- A hydraulic cylinder lifts a hollow arm by a pin across it. This part carries the push from the pin's two sleeves to the arm's sides.
- Datum: the pin's axis and the arm's middle plane.
- The sleeves are 40 mm outside and run from 21 mm off the middle out through the arm's sides, whose inner faces are 100 mm off the middle. The sides are only 5 mm thick.
- The cylinder's eye turns between the sleeves: 41 mm wide, 25 mm radius.
- Push: up to 23.6 kN, with 120 bar at the relief valve and a 50 mm bore, away from the cylinder. As the arm rises, its direction swings from 15° on one side of the part's plane to 19° on the other.
- Room beyond the pin: 120 mm in the middle. More than 55 mm off the middle, hoses and a sensor lead pass at 86 mm; more than 74 mm off, at 72 mm.
- It is never taken out.

Without support, each sleeve would lever on a 5 mm side plate with 11.8 kN × 79 mm = 0.93 kN·m. A web across the arm takes that bending instead. It is one laser-cut S355 plate, 12 mm thick.

Its lower edges rest on the sleeves, 20 mm from the axis. Between them an arch 46 mm wide and 33 mm high clears the eye. The web is deepest in the middle, reaching 112 mm, so 79 mm of steel stands over the arch: 932 N·m / 12,500 mm³ = 75 MPa. The push also leans up to 19° out of the web's plane and bends it flatwise: 932 N·m × sin 19° / 1,900 mm³ = 160 MPa, if the pin and the side plates take none of it. Together that is at most 235 MPa, and S355 yields at 355 MPa. Toward the sides it slopes down to 50 mm, which leaves the hoses their room and still gives 30 mm of weld at each side plate.

The arch's corners concentrate stress, so they have a 12 mm radius, which still passes the eye's corner. I estimate 325 MPa there at the full push, only 30 MPa under yield, to be tested with strain gauges.

The model, in CadQuery:

```python
"""Eye saddle."""

import cadquery as cq

ARM_HALF = 105
ARM_T = 5
SLEEVE_D = 40
EYE_SADDLE = (112, 50, 20)
EYE_SADDLE_T = 12
SADDLE_ARCH = (33, 12)
FORK_Y = 21


def saddle(half, t, reach, end_reach, middle):
    """A web that backs two sleeves and bridges the cylinder's eye between them. The pin lies along y, the web toward +z."""
    base = SLEEVE_D / 2
    arch_top, arch_r = SADDLE_ARCH
    web = (
        cq.Workplane("YZ")
        .polyline([(-half, base), (half, base), (half, end_reach), (middle, reach), (-middle, reach), (-half, end_reach)])
        .close()
        .extrude(t / 2, both=True)
        .edges("|X and >Z")
        .fillet(10)
    )
    arch = (
        cq.Workplane("XY", origin=(0, 0, base))
        .box(t, 2 * (FORK_Y + 2), arch_top - base, centered=(True, True, False))
        .edges("|X and >Z")
        .fillet(arch_r)
    )
    return web.cut(arch)


result = saddle(ARM_HALF - ARM_T, EYE_SADDLE_T, *EYE_SADDLE)
```
